If a sling parts, the trolley can hop on its rails. We want something at each of its four corners that keeps the wheels from leaving the rail: 160 a year.

Heights are from the girder's top. The wheel flanges reach 15 mm below the rail's running face. The girder's top plate is 10 mm thick and has a free lip 35 mm wide along its inner edge, outside the web. On the trolley's end wall are two M16 threads, 100 and 160 mm up, in a line 35 mm inboard of the lip's edge. The trolley is lowered onto the rails before this part goes on. Allow for half the trolley's weight, 10 kN, upward on one corner. In normal running it must touch nothing.

The lip is the one thing on the girder to hold on to, so the part is a hook that reaches under it. It must go on after the trolley is down, which means bolts, not welding. I laser-cut it from 15 mm S355 with two 17.5 mm holes for the M16 bolts.

The shank is 50 mm wide and passes the lip's edge with 10 mm to spare. The toe projects 35 mm, so it lies 25 mm under the lip and stays 10 mm from the web. Its top is 5 mm below the lip: free in running, yet it catches long before a 15 mm wheel flange climbs out.

With 10 kN at the middle of the overlap, 47.5 mm off the shank's centre, the shank sees 79 MPa of bending and 21 MPa of pull at its lower bolt hole. The toe is 40 mm deep. All corners have 5 mm radii, the inner one where the stress gathers.

CAD program (CadQuery, mm):

```python
"""Trolley claw. Reaches under the girder's lip, so that the wheels' flanges cannot leave the rail; V = 0 is the girder's top."""

import cadquery as cq

HEIGHT = 8500
EDGE_BREAK = 0.3  # on plate edges that stay open to the hand
COVER_T = 10
SIDE_T = 15
CLAW_W = 50
CLAW_TOP = 8690
CLAW_TOE = (35, 40)
CLAW_GAP = 5
CLAW_BOLT_Z = (8600, 8660)
CLEAR = {6: 6.6, 8: 9, 12: 13.5, 16: 17.5, 20: 22, 24: 26}  # ISO 273


u, toe = CLAW_W / 2, -COVER_T - CLAW_GAP
outline = [
    (-u, toe - CLAW_TOE[1]),
    (u + CLAW_TOE[0], toe - CLAW_TOE[1]),
    (u + CLAW_TOE[0], toe),
    (u, toe),
    (u, CLAW_TOP - HEIGHT),
    (-u, CLAW_TOP - HEIGHT),
]
claw = (
    cq.Workplane("XY")
    .polyline(outline)
    .close()
    .extrude(SIDE_T / 2, both=True)
    .edges("|Z")
    .fillet(CLAW_GAP)
    .faces("|Z")
    .edges()
    .chamfer(EDGE_BREAK)
    .faces(">Z")
    .workplane(origin=(0, 0, 0))
    .pushPoints([(0, z - HEIGHT) for z in CLAW_BOLT_Z])
    .hole(CLEAR[16])
)

result = claw
```
